The hook of a breaker's closing spring pulls on this piece with up to 1,820 N, square to its axis, while the crank that carries it turns. Counting from the crank's rear face, the crank's web is 20 mm thick and rounded to 25 mm diameter there, a flat cam lies close against that rear face, and the hook's 12 mm wide sleeve is centred at 37 on a needle bearing of 12 mm bore and 10 mm width. The box's cover leaves room up to 63; 600 are made a year, one each, for 10,000 operations.

Needles run directly on this pin, so it needs a hard, ground surface over a tough core. I turn it from heat-treated 42CrMo4, then nitride and grind it.

The seat is 14 mm, oversize by 0.04 for a press fit, and leaves 5.5 mm of web round it. Next to the web the pin is 13.8 mm thick, and bending there is 1,820 × 17 / 258 = 120 MPa. The journal steps down to 12 mm at 31.8, just behind the needles, with a 0.5 mm radius in the corner.

The pin goes in from behind. Its 18 mm head lies sunk in the web and is trapped by the cam, so the pin can't work its way out in either direction. A groove at 43.2 takes a clip that keeps the sleeve on with 0.2 mm of play.

The part in FreeCAD (millimetres):

```python
"""Crank pin. Pressed in from behind; its head is caught between the crank and the flag cam. The needles run on its journal."""

import FreeCAD as App
import Part
from FreeCAD import Vector

E_CLIP = {5: (11, 0.7), 8: (16, 1), 9: (18.5, 1.1)}  # DIN 6799 by groove: outside, thickness
NEEDLE_BORE = 12
NEEDLE_W = 10
PRESS = 0.04
END_PLAY = 0.2
SLIP = 0.1
DISC_W = 116
WEB_T = 20
CRANK_PIN_HEAD = (18, 3)
CRANK_PIN_D = 14
SLEEVE_L = 12
CLOSING_W = 153


def half_section(points):
    """(radius, z) points of a round piece."""
    corners = [Vector(r, 0, z) for r, z in points]
    return Part.Face(Part.makePolygon(corners + corners[:1]))


def stepped(start, *steps, edge=0.5):
    """Half section of a turned piece: each step is (diameter, z where it ends); both ends are chamfered by edge."""
    points = []
    for d, end in steps:
        points += [(d / 2, points[-1][1] if points else start), (d / 2, end)]
    (r0, z0), (r1, z1) = points[0], points[-1]
    return half_section([(r0 - edge, z0), (r0, z0 + edge), *points[1:-1], (r1, z1 - edge), (r1 - edge, z1), (0, z1), (0, z0)])


def groove(d, z, wide):
    """Half section of a groove whose floor has the diameter d."""
    return half_section([(d / 2, z), (d, z), (d, z + wide), (d / 2, z + wide)])


def revolve(section):
    return section.revolve(Vector(0, 0, 0), Vector(0, 0, 1), 360)


def root(part, z):
    """The smallest circle of a turned piece's shoulder."""
    circles = [e for e in part.Edges if isinstance(e.Curve, Part.Circle) and abs(e.Curve.Center.z - z) < 0.01]
    return min(circles, key=lambda e: e.Curve.Radius)


SLEEVE_SEAT = [CLOSING_W - DISC_W + side * (SLEEVE_L / 2 + END_PLAY) for side in (-1, 1)]
JOURNAL_START = CLOSING_W - DISC_W - NEEDLE_W / 2 - END_PLAY
stock = 0

(head, sunk), clip = CRANK_PIN_HEAD, SLEEVE_SEAT[1]
pin = revolve(stepped(
    SLIP,
    (head, sunk),
    (CRANK_PIN_D + PRESS + 2 * stock, WEB_T),
    (CRANK_PIN_D - 0.2, JOURNAL_START),
    (NEEDLE_BORE - PRESS / 2 + 2 * stock, clip + 4),
    edge=0.5 + stock,
))
pin = pin.makeFillet(0.5, [root(pin, JOURNAL_START)])
pin = pin.cut(revolve(groove(9, clip, E_CLIP[9][1] + 0.05)))

result = pin
Part.show(result)
```
